The type marking of a mini servo goes on the flat top of its nylon cover, beside the arm. Datum: centre of that top face, x along the servo, mm.

- Free area: from a round tower, Ø4.7 at x = 0, to the end of the flat at about x = −11.8. The flat is about 10.7 wide.
- Two screw recesses, Ø2.2, at x = −10.6, y = ±4.1 should stay open.
- The marking must not rise more than 0.3, and must stay on in humid air and under handling.
- It is applied after the final test.
- Quantity: 200,000 a year.

Applying the marking after the test rules out forming it in the cover, so it is a self-adhesive film. PET takes up little moisture and does not tear easily. At 0.1 mm thick it stays well under the height limit.

The shape is a plain square of 6.5 mm, cut on a steel-rule die and placed with a locating nest. Centred at x = −6 it runs from −9.25 to −2.75. That leaves 0.4 mm to the tower and 0.5 mm to the screw recesses. The die can shift each edge by about 0.1 mm and the nest the whole label by about 0.2 mm, 0.3 mm together, so the label stays clear of both. A square of 7.2 mm would use nearly all the room there, but it is too tight to make: it would leave only 0.05 mm to the tower and 0.02 mm to the recesses. Such labels would ride up the tower, where they start to peel, or lap over a recess. The smaller side costs about a fifth of that square's room for print.

CAD program (build123d, mm):

```python
"""Label. The origin is the centre of its underside, which lies at x = -6, y = 0 on the cover's top face."""

from build123d import *

LABEL_SIDE = 6.5  # clears the tower and the screw recesses by more than die and nest can shift it
LABEL_T = 0.1
UP = (Align.CENTER, Align.CENTER, Align.MIN)

with BuildPart() as label:
    Box(LABEL_SIDE, LABEL_SIDE, LABEL_T, align=UP)

result = label.part
```
